This is the foot of a small desktop robot arm for schools. It stands on a table or is screwed to a bench. Datum: its centre, at table level.

- Four brass columns, 5 mm across flats, stand on its top at 0°, 90°, 180° and 270° on a 99 mm circle. Each has an M3 stud 6 mm long.
- Six loose servo plugs, 2.6 mm thick, lie on the top between the columns.
- Four 5 mm bench screws with 8.5 mm heads are driven from above.
- Standing area: within a 170 mm circle.
- It must not tip at rest, unfastened. Parts weighing 220 g stand over its centre. A stretched arm with its load adds 205 g, centred 172 mm out.
- When the arm brakes, up to 0.9 N m reaches the base.
- Indoor use, handled by pupils; 5,000 a year.

Tipping settles the material. With a 150 mm foot, the arm tips with 2.0 N × 0.097 m = 0.19 N m. A casting of about 230 g, with the 220 g above it, holds with 0.33 N m. The same shape in plastic would weigh about 90 g and hold with 0.23, which leaves little for a pupil's nudge.

So it is die-cast in A380: a hollow drum with 2.5 mm walls and 2° of draft, inside 32 thin ribs that carry the foot out to 150 mm without a thick section. The deck lies 1.5 mm below the rim.

Bosses under the deck give the columns 8 mm of M3 thread for their 6 mm studs. They are tapped after casting.

Braking at 0.9 N m would lift a free base, so four of the eight pads between the ribs have bench holes, 6.5 mm at the top. The pads are cored from below to keep their walls even. The other four pads carry bored posts.

The part in CadQuery (millimetres):

```python
"""Base."""

import math
import cadquery as cq

WALL = 2
DRAFT = 0.5
EDGE_R = 0.6
ROOT_R = 0.5
SEAM_DEPTH = 0.15
BASE_D, RIM_D, RIM_Z, DECK_Z = 150, 115, 31.5, 30
BASE_WALL, BASE_DRAFT = 2.5, 2
RIBS, RIB_FOOT, RIB_DRAFT = 32, 3.4, 1.5
RIB_TOP_Z, RIB_STEP_Z, RIB_STEP_R, RIB_STEP_W, RIB_ARC_R, RIB_LAND = 27.5, 15.7, 66.5, 4.5, 24, 2.5
PAD_H, PAD_R, BENCH_HOLE = 7, 67, 6.5
POST_D, POST_Z, POST_HOLE = 6.4, 15, 3.2
EJECTOR_D, EJECTOR_R, EJECTOR_ANGLE = 6, 51, 30
COLUMN_BOSS_D, COLUMN_BOSS_H = 6.5, 8
COLUMN_R = 49.5
M3 = 3


def lean(depth, angle=DRAFT):
    """How far a drafted face leans over that depth."""
    return depth * math.tan(math.radians(angle))


def roots(part, z):
    """The edges where bosses stand on the flat face at that height."""
    floors = [face for face in part.faces("|Z").vals() if abs(face.Center().z - z) < 0.01]
    return [edge for floor in floors for wire in floor.innerWires() for edge in wire.Edges()]


def level(z):
    return cq.Workplane("XY", origin=(0, 0, z))


def base_rib():
    wall_r, tip_r = RIM_D / 2 - 1, BASE_D / 2
    wedge = cq.Workplane("XY").rect(2 * BASE_D, RIB_FOOT).extrude(RIM_Z, taper=RIB_DRAFT)
    return (
        cq.Workplane("XZ")
        .polyline([(wall_r, RIB_TOP_Z), (wall_r, 0), (tip_r, 0), (tip_r - lean(RIB_LAND, BASE_DRAFT), RIB_LAND),
                   (RIB_STEP_R + RIB_STEP_W, RIB_STEP_Z), (RIB_STEP_R, RIB_STEP_Z)])
        .moveTo(wall_r, RIB_TOP_Z)
        .radiusArc((RIB_STEP_R, RIB_STEP_Z), RIB_ARC_R)
        .wire()
        .extrude(RIB_FOOT, both=True)
        .intersect(wedge)
        .edges()
        .filter(lambda e: abs(e.Center().y) > 0.5 and e.Center().z > RIB_LAND and e.Center().x > wall_r + 1)
        .fillet(EDGE_R)
    )


def base_pad():
    inner, outer, spread = RIM_D / 2 - 1, BASE_D / 2 - 0.15, math.tan(math.pi / RIBS)
    profile = (
        cq.Workplane("XZ")
        .polyline([(inner, 0), (outer, 0), (outer - lean(RIB_LAND, 1), RIB_LAND), (outer - 1.4, PAD_H), (inner, PAD_H)])
        .close()
        .extrude(BASE_D / 8, both=True)
    )
    core = (  # cored from below
        cq.Workplane("XY", origin=(PAD_R - 0.5, 0, 0))
        .placeSketch(cq.Sketch().rect(11.5, 8).vertices().fillet(2))
        .extrude(PAD_H - BASE_WALL, taper=5)
    )
    return (
        cq.Workplane("XY")
        .polyline([(inner, -inner * spread), (outer, -outer * spread), (outer, outer * spread), (inner, inner * spread)])
        .close()
        .extrude(PAD_H)
        .intersect(profile)
        .cut(core)
        .faces(cq.selectors.NearestToPointSelector((PAD_R - 0.5, 0, PAD_H - BASE_WALL)))
        .edges()
        .fillet(ROOT_R)
    )


def base_casting():
    foot_r, rib, pad = RIM_D / 2 + lean(RIM_Z, BASE_DRAFT), base_rib().val(), base_pad().val()
    under = DECK_Z - BASE_WALL

    ribs = cq.Workplane("XY").polarArray(0, 180 / RIBS, 360, RIBS).eachpoint(lambda loc: rib.moved(loc))
    base = cq.Workplane(obj=cq.Solid.makeCone(foot_r, RIM_D / 2, RIM_Z)).union(ribs)
    drum = max(base.faces("%CONE").vals(), key=lambda face: face.Area())
    base = base.newObject([e for e in drum.Edges() if 0.1 < e.BoundingBox().zmax < RIB_TOP_Z + 0.1]).fillet(ROOT_R)

    pads = cq.Workplane("XY").polarArray(0, 0, 360, 8).eachpoint(lambda loc: pad.moved(loc))
    base = base.union(pads)

    # the dished deck
    dish = cq.Solid.makeCone(RIM_D / 2 - WALL - 0.3, RIM_D / 2 - WALL, RIM_Z - DECK_Z, cq.Vector(0, 0, DECK_Z))
    room = cq.Solid.makeCone(foot_r - BASE_WALL, RIM_D / 2 - BASE_WALL, under)
    base = (
        base.cut(cq.Workplane(obj=dish).faces("<Z").edges().fillet(ROOT_R))
        .cut(cq.Workplane(obj=room).faces(">Z").edges().fillet(ROOT_R))
        .faces(">Z")
        .edges()
        .fillet(EDGE_R)
    )

    posts = level(PAD_H).polarArray(PAD_R, 0, 360, 4).circle(POST_D / 2).extrude(POST_Z - PAD_H, taper=BASE_DRAFT)
    base = base.union(posts)
    base = base.newObject(roots(base, PAD_H)).fillet(ROOT_R)
    mouth = cq.Solid.makeCone(POST_HOLE / 2, POST_HOLE / 2 + 0.8, 0.8, cq.Vector(0, 0, -0.8))
    base = (
        base.copyWorkplane(level(POST_Z))
        .polarArray(PAD_R, 0, 360, 4)
        .circle(POST_HOLE / 2 + lean(POST_Z - PAD_H, BASE_DRAFT))
        .cutBlind(-POST_Z, taper=BASE_DRAFT)
        # the posts' countersunk mouths
        .polarArray(PAD_R, 0, 360, 4)
        .cutEach(lambda loc: mouth.moved(loc), True)
        # round marks in the deck
        .copyWorkplane(level(DECK_Z))
        .polarArray(EJECTOR_R, EJECTOR_ANGLE, 360, 4)
        .circle(EJECTOR_D / 2)
        .cutBlind(-2 * SEAM_DEPTH, taper=10)
        # for the bench screws, which it needs for moves at the servos' full speed
        .copyWorkplane(level(PAD_H))
        .polarArray(PAD_R - 0.5, 45, 360, 4)
        .circle(BENCH_HOLE / 2)
        .cutBlind(-PAD_H, taper=5)
    )

    # bosses for the columns
    bosses = level(under).polarArray(COLUMN_R, 0, 360, 4).circle(COLUMN_BOSS_D / 2).extrude(BASE_WALL - COLUMN_BOSS_H, taper=4)
    base = base.union(bosses)
    return base.newObject(roots(base, under)).fillet(ROOT_R)


casting = base_casting()

# M3 for the columns
result = casting.copyWorkplane(level(DECK_Z)).polarArray(COLUMN_R, 0, 360, 4).hole(M3, COLUMN_BOSS_H)
```
